- A pair of these feet carries the core, coils and frame of a transformer, 140 kg plus 500 N of cable pull, above its cabinet's deck.
- Datum: the deck's top and the core's centre; x right, y back.
- Below: rubber pads 46 mm across and 10 mm thick at x ±218, y ±135. A rubber bush enters the foot from above at each pad, with a neck 24 mm across and 5 mm long under a 36 mm flange. Its M10 bolt is tightened by a socket from straight above.
- Above: the core clamps' undersides, 110 mm up, with M10 bolts at x ±218, y ±84.
- The right foot takes an M8 earth strap on an upright face, 65 mm up at y -80.
- Deck air slots reach x ±170 and stay open. The cabinet's sides begin at x ±250.
- Indoors, 40 °C air, dust and drips.
- 2,400 a year.

The foot bridges 100 mm between pads and clamps, and its two bolt rows stand 51 mm apart along it. A channel of 5 mm S235 plate does this in one piece. It is laser-cut, folded and painted, so 2,400 a year need no die.

- **Open side outward.** Nuts and bolts go in from the side, and the web stands 16 mm clear of the air slots.
- **Strength.** With the whole pull on one foot, it carries 140 x 9.81 / 2 + 500 = 1,190 N, 29.5 mm from the web's middle. That bends the web's 210 mm top to 1,190 x 29.5 / (210 x 5² / 6) = 40 MPa, far below yield.
- **Long sole, short top.** The sole is 320 mm long and covers both pads. The top flange is 210 mm long, so it ends 30 mm short of the hold-down bolts' axes and lets the socket down. The web slopes between the two.
- **Holes.** The sole has 24 mm holes for the bushes, and the top has 11 mm holes for M10. The web has two 9 mm holes, one of which takes the strap.

CAD program (CadQuery, mm):

```python
"""Core foot. Back of the web on x = 0, sole on z = 0; the top is cut back so that a socket reaches the hold-down bolts."""

import cadquery as cq

STACK = 110
FRAME_T, FRAME_R = 5, 5
BUSH_NECK = 24
STAND_H, STAND_FLANGE, STAND_TOP, STAND_SOLE = 100, 55, 210, 320  # the core's channel feet
STAND_HOLE = 32  # from the back of the web
HOLD_DOWN_Y = 135
LINER_T = 2
CLAMP_HOLE = 27  # from the back of a core clamp's web
CLAMP_Y = STACK / 2 + LINER_T  # back of a core clamp's web, from the core's middle
ROD_Y = CLAMP_Y + CLAMP_HOLE
STRAP_Y, STRAP_Z = 80, 55  # strap hole in a foot's web
CLEAR = {6: 6.6, 8: 9, 10: 11}


def channel(width, depth, thickness, radius, length):
    """Channel along y with its back on x = 0, its flanges along x and its sole on z = 0."""
    inside = (
        cq.Workplane("XY", origin=(thickness, 0, thickness))
        .box(depth - thickness, length, width - 2 * thickness, centered=(False, True, False))
        .edges("|Y and <X")
        .fillet(radius)
    )
    return (
        cq.Workplane("XY")
        .box(depth, length, width, centered=(False, True, False))
        .edges("|Y and <X")
        .fillet(radius + thickness)
        .cut(inside)
    )


land = 2 * (FRAME_T + FRAME_R)
half = [(STAND_SOLE / 2, 0), (STAND_SOLE / 2, 2 * land), (STAND_TOP / 2, STAND_H - land), (STAND_TOP / 2, STAND_H)]
outline = (
    cq.Workplane("YZ")
    .polyline(half + [(-y, z) for y, z in reversed(half)])
    .close()
    .pushPoints([(-STRAP_Y, STRAP_Z), (STRAP_Y, STRAP_Z)])
    .circle(CLEAR[8] / 2)
    .extrude(STAND_FLANGE)
)
bush_holes = (
    cq.Workplane("XY")
    .pushPoints([(STAND_HOLE, -HOLD_DOWN_Y), (STAND_HOLE, HOLD_DOWN_Y)])
    .circle(BUSH_NECK / 2)
    .extrude(FRAME_T)
)
rod_holes = (
    cq.Workplane("XY", origin=(0, 0, STAND_H))
    .pushPoints([(STAND_HOLE, -ROD_Y), (STAND_HOLE, ROD_Y)])
    .circle(CLEAR[10] / 2)
    .extrude(-FRAME_T)
)
foot = (
    channel(STAND_H, STAND_FLANGE, FRAME_T, FRAME_R, STAND_SOLE)
    .intersect(outline)
    .cut(bush_holes)
    .cut(rod_holes)
)

result = foot
```
